Once three spring contacts sit in an outlet housing, this part shuts the back, so that no melt reaches the springs when plastic is moulded behind it at 20 MPa.

Datum: the seat plane in the housing, centred between the poles, earth side up. The collar behind that plane is 20.4 x 13.5 mm, corner radius 1.2. Two fins on the seat, 0.9 thick, 7.4 high and 0.9 long, point backwards at y = ±3.5.

Contacts sit at (±7, -2) and (0, +2). Each sends two flat tails straight back, 0.6 mm thick and 3.0 apart, from 2 mm below its axis to 3.6 above; the one at +7 is upside down. In front of the plane the tails are the walls of a U channel, 3 mm wide inside. Mating pins come within 5.5 mm of the plane, and copper bars start 3.35 mm behind it.

It goes in by hand. Contacts reach 70 C. We need 200,000 a year.

Melt pressure sets the thickness. The weakest strip is the bridge between a contact's two slots, 5.6 mm long and held at both ends. At 2.8 mm thick it sees 20 x 5.6² / (2 x 2.8²) = 40 MPa, which PBT-GF30 V0 carries. That thickness also stays clear of the bars.

The plate is 0.04 mm a side larger than its collar, so it presses in and stays, and a 0.2 mm chamfer starts it. The slots match the tails exactly, which leaves the melt no gap.

Six tails must find six slots by hand. A tapered plug therefore stands 3 mm forward between each pair of slots and enters the channel first, and the slots have 0.25 mm lead-ins. The plugs also stiffen the bridges, and they end 2.5 mm short of the longest pin.

Grooves take the housing's fins with 0.05 mm of play. Everything draws in one direction, so a plain two-part injection mould makes it.

The model, in CadQuery:

```python
"""Housing cover."""

import cadquery as cq

POLE_PITCH, EARTH_OFFSET = 14, 4
LINE, NEUTRAL, EARTH = (POLE_PITCH / 2, -EARTH_OFFSET / 2), (-POLE_PITCH / 2, -EARTH_OFFSET / 2), (0, EARTH_OFFSET / 2)
BETWEEN_POLES = ((POLE_PITCH / 4, 0), (-POLE_PITCH / 4, 0))
PIN_W = 4
FIN_T, FIN_W, FIN_L = 0.9, 7.4, 0.9  # between the chambers, for over 4 mm of creepage to earth
COVER, COVER_T, COVER_TIGHT, COVER_LEAD = (20.4, 13.5, 1.2), 2.8, 0.04, 0.2  # tight a side in the collar
PLUG_L, PLUG_TAPER, TAIL_LEAD = 3, 10, 0.25
PLAY = 0.05  # a side, round the fins, and for the solder between bars and tails
STRIP_T, STRIP_R = 0.6, 1.2
CHANNEL_W = 3
TANG_PROUD = 0.6
BAR_T = 1
TAIL_TOP = PIN_W / 2 + BAR_T + TANG_PROUD


def pole_seats():
    """Line, neutral and earth in the section. The line's pin and contacts are turned over, with their tangs down."""
    return [(*LINE, -1), (*NEUTRAL, 1), (*EARTH, 1)]


def channel():
    """The inside of the contact's U section about the pin's axis."""
    w, bottom = CHANNEL_W / 2, -PIN_W / 2 - STRIP_R
    corners = [(w, bottom), (w, TAIL_TOP), (-w, TAIL_TOP), (-w, bottom), (w, bottom)]
    return cq.Sketch().polygon(corners).vertices("<Y").fillet(STRIP_R).reset()


def make_housing_cover():
    width, height, radius = COVER
    cover = (
        cq.Workplane("YZ")
        .rect(width + 2 * COVER_TIGHT, height + 2 * COVER_TIGHT)
        .extrude(-COVER_T)
        .edges("|X")
        .fillet(radius + COVER_TIGHT)
        .faces(">X")
        .edges()
        .chamfer(COVER_LEAD)
    )

    # the tails fill their slots and shut the melt out
    tails = [
        (y + side * (CHANNEL_W + STRIP_T) / 2, z + turn * (TAIL_TOP - PIN_W / 2) / 2)
        for y, z, turn in pole_seats()
        for side in (-1, 1)
    ]
    slots = cq.Workplane("YZ").pushPoints(tails).rect(STRIP_T, TAIL_TOP + PIN_W / 2).extrude(-COVER_T)
    cover = cover.cut(slots)
    rims = [e for w in cover.faces(">X").val().innerWires() for e in w.Edges()]
    cover = cover.newObject(rims).chamfer(TAIL_LEAD)

    # grooves for the fins
    grooves = (
        cq.Workplane("YZ")
        .pushPoints(BETWEEN_POLES)
        .rect(FIN_T + 2 * PLAY, FIN_W + 2 * PLAY)
        .extrude(-FIN_L - PLAY)
    )
    cover = cover.cut(grooves)

    # A tapered plug finds each pair of tails, and stiffens the bridge between their slots
    for y, z, turn in pole_seats():
        seat = cq.Plane(origin=(-TAIL_LEAD, y, z), xDir=(0, turn, 0), normal=(1, 0, 0))
        plug = cq.Workplane(seat).placeSketch(channel()).extrude(PLUG_L + TAIL_LEAD, taper=PLUG_TAPER)
        cover = cover.union(plug)
    return cover


result = make_housing_cover()
```
